We need the upper half of a ceiling hanger that carries an inspection robot's rail. Measure down from the underside of the ceiling plate, a flat steel plate 120 square with a 12 mm vent hole in its middle.

The lower half is a square tube, 40 outside, which slides inside yours. At the normal height its top is 900 down. It has 9 mm cross holes every 50 mm from 950 to 1,150 down, and 30 x 9 slots at the same pitch below them. Two M8 bolts join the halves. Fitters must be able to set the hanger 200 shorter or 100 longer, in steps of 50.

Load: up to 46 kg hanging, and a 50 N sideways push that acts 4.65 m below the ceiling plate. The room is dry, but nobody will repaint the hanger. 240 a year.

The push governs: 50 N x 4.65 m = 233 N m at the ceiling plate. Square tube of 45 x 2 in S235 has a section modulus of about 4,500 mm³, so it sees 52 MPa. Its inside is 41, which leaves 0.5 a side round the 40 mm tube. Zinc on both tubes takes 0.1 to 0.2 of that, and the weld bead inside ordinary stock tube can take the rest, so this tube must be ordered with its inside bead removed.

The length is 1,180, so the halves overlap by 280 at the normal height. Two 9 mm cross holes, 950 and 1,150 down, take the bolts as far apart as the lower tube's holes allow. When the hanger is shortened they meet a hole and a slot of the lower tube.

When it is lengthened the upper bolt runs out of tube. It then moves down to one of the 30 x 9 slots at 1,000, 1,050 and 1,100. A fourth slot is at 900. At the slots the push still makes only about 50 MPa.

The tube, bought with its inside bead removed, is sawn, slotted and drilled. The upper end is square, for a weld all round, and zinc goes on after welding; the hole in the ceiling plate vents the tube in the bath.

The part in CadQuery (millimetres):

```python
"""Upper hanger tube.

z runs up from the top of the rail at the normal height; the underside of the ceiling plate is at z = 2000.
"""

import cadquery as cq

HANGER_L = 2000
HANGER_WALL = 2
HANGER_END = 1100
UPPER_TUBE_W, UPPER_TUBE_START, HANGER_JOINT = 45, 820, (850, 1050)
HANGER_PITCH, HANGER_SLOT_L, HANGER_SLOT_W, HANGER_FIRST_SLOT = 50, 30, 9, 600
CLEARANCE = {3: 3.4, 4: 4.5, 5: 5.5, 6: 6.6, 8: 9}


def block(width, start, end, radius):
    return (
        cq.Workplane("XY", origin=(0, 0, start))
        .rect(width, width)
        .extrude(end - start)
        .edges("|Z")
        .fillet(radius)
    )


HANGER_STEPS = range(HANGER_FIRST_SLOT, HANGER_END + 1, HANGER_PITCH)
UPPER_TUBE_SLOTS = [z for z in HANGER_STEPS if z > UPPER_TUBE_START and z not in HANGER_JOINT]

width = UPPER_TUBE_W
start = UPPER_TUBE_START
end = HANGER_L

slots = (
    cq.Workplane("YZ")
    .pushPoints([(0, z) for z in UPPER_TUBE_SLOTS])
    .slot2D(HANGER_SLOT_L, HANGER_SLOT_W, 90)
    .extrude(width, both=True)
)
holes = (
    cq.Workplane("YZ")
    .pushPoints([(0, z) for z in HANGER_JOINT])
    .circle(CLEARANCE[8] / 2)
    .extrude(width, both=True)
)

tube = (
    block(width, start, end, 2 * HANGER_WALL)
    .cut(block(width - 2 * HANGER_WALL, start, end, HANGER_WALL))
    .cut(slots)
    .cut(holes)
)

result = tube
```
